When a robot's lifting deck comes right down, something must stop each of its four aluminium sliders hard, 51 mm above an aluminium foot, round the fixed 20 mm guide shaft that joins the two. The shaft's hole has a 21 mm mouth in the foot and a 24 mm mouth in the slider, and a pulley's flange comes within 23 mm of the shaft's axis. The lift drive can press with 20 kN, and one stop may have to take all of it; 1,200 a year, for a dry hall.

What limits this stop is the soft aluminium at its ends, so the wall follows from the bearing area. A tube of 32 mm with a 5.5 mm wall slips over the shaft with 0.5 mm all round and stays 7 mm from the pulley.

With its outer edges chamfered by 0.5, it meets the slider on a ring from 24 to 31 mm, or 302 mm2. All 20 kN on one tube then press the slider with 66 MPa, which 6061-T6 bears. The steel itself sees less than 50 MPa, so plain S235 will do.

The piece is turned from tube and zinc plated. Its length of 51 mm matters more than its diameters, because the longest of four takes the blow first. The four for one robot are therefore faced to one length as a set.

The part in build123d (millimetres):

```python
"""Stop tube. Faced to one length as a set of four; 20 kN on one of them press the slider with 66 MPa."""

from build123d import *

FOOT_TOP = 80
STOP_TUBE_D = 32
STOP_TUBE_WALL = 5.5
SLIDER_Z = 131
UP = (Align.CENTER, Align.CENTER, Align.MIN)


def bores(points, d, z0, z1, mode=Mode.SUBTRACT):
    """Cylinders along z in the part that is being built."""
    with Locations(*[(x, y, min(z0, z1)) for x, y in points]):
        Cylinder(d / 2, abs(z1 - z0), align=UP, mode=mode)


def rod(d, z0, z1):
    bores([(0, 0)], d, z0, z1, Mode.ADD)


def bore(d, z0, z1):
    bores([(0, 0)], d, z0, z1)


with BuildPart() as tube:
    rod(STOP_TUBE_D, 0, SLIDER_Z - FOOT_TOP)
    chamfer(tube.edges().filter_by(GeomType.CIRCLE), 0.5)
    bore(STOP_TUBE_D - 2 * STOP_TUBE_WALL, 0, SLIDER_Z - FOOT_TOP)

result = tube.part
```
